Fifty crankpins a year are wanted for a model steam engine. The pin joins two crank webs, each 3.5 mm thick with a 4 mm reamed seat, whose inner faces must stand 7 mm apart. Between them runs a bronze big end, 6.9 mm wide with a 5 mm bore. The shaft's bearings are centred 15 mm either side of the middle. The connecting rod loads the pin with 48 N, first one way and then the other, at up to 1,200 rpm. The webs must neither spread nor twist on the pin. Oil reaches the bearing, and so does some condensate.

The pin sets the gap between the webs, so it has shoulders: a 7 mm long middle of 4.96 mm diameter, with a 3.5 mm spigot at each end. The middle runs in the 5 mm bore with 0.04 mm of play. The spigots are 4.03 mm, for 0.03 mm of interference in the webs, and chamfered to start straight.

A 1.5 mm cross hole in each spigot takes a pin against twisting. It is drilled after pressing, through the web, so it can't be out of line.

This hole is the weakest section. With 24 N at each bearing, the moment there is 24 x 9.75 = 234 N mm, and the drilled spigot sees about 100 MPa at worst. The 420 stainless takes that easily, resists condensate and grinds to a good bearing surface. The pin is turned from bar, reversed in a collet for the second spigot, and ground.

The part in FreeCAD (millimetres):

```python
"""Crankpin."""

import FreeCAD as App
import Part
from FreeCAD import Vector

PLAY = 0.04
TIGHT = 0.03
EDGE = 0.3
WEB_T = 3.5
WEB_GAP = 7
CRANKPIN_D = 5
CRANKPIN_SPIGOT = 4
CROSS_PIN_D = 1.5
WEB_FACE = WEB_GAP / 2

pin = Part.makeCylinder(
    (CRANKPIN_SPIGOT + TIGHT) / 2,
    2 * (WEB_FACE + WEB_T),
    Vector(0, 0, -(WEB_FACE + WEB_T)),
)
pin = pin.makeChamfer(EDGE, [e for e in pin.Edges if isinstance(e.Curve, Part.Circle)])
journal = Part.makeCylinder((CRANKPIN_D - PLAY) / 2, WEB_GAP, Vector(0, 0, -WEB_FACE))
cross_holes = [
    Part.makeCylinder(
        CROSS_PIN_D / 2,
        2 * CRANKPIN_D,
        Vector(0, -CRANKPIN_D, s * (WEB_FACE + WEB_T / 2)),
        Vector(0, 1, 0),
    )
    for s in (-1, 1)
]

result = pin.fuse(journal).removeSplitter().cut(cross_holes)
Part.show(result)
```
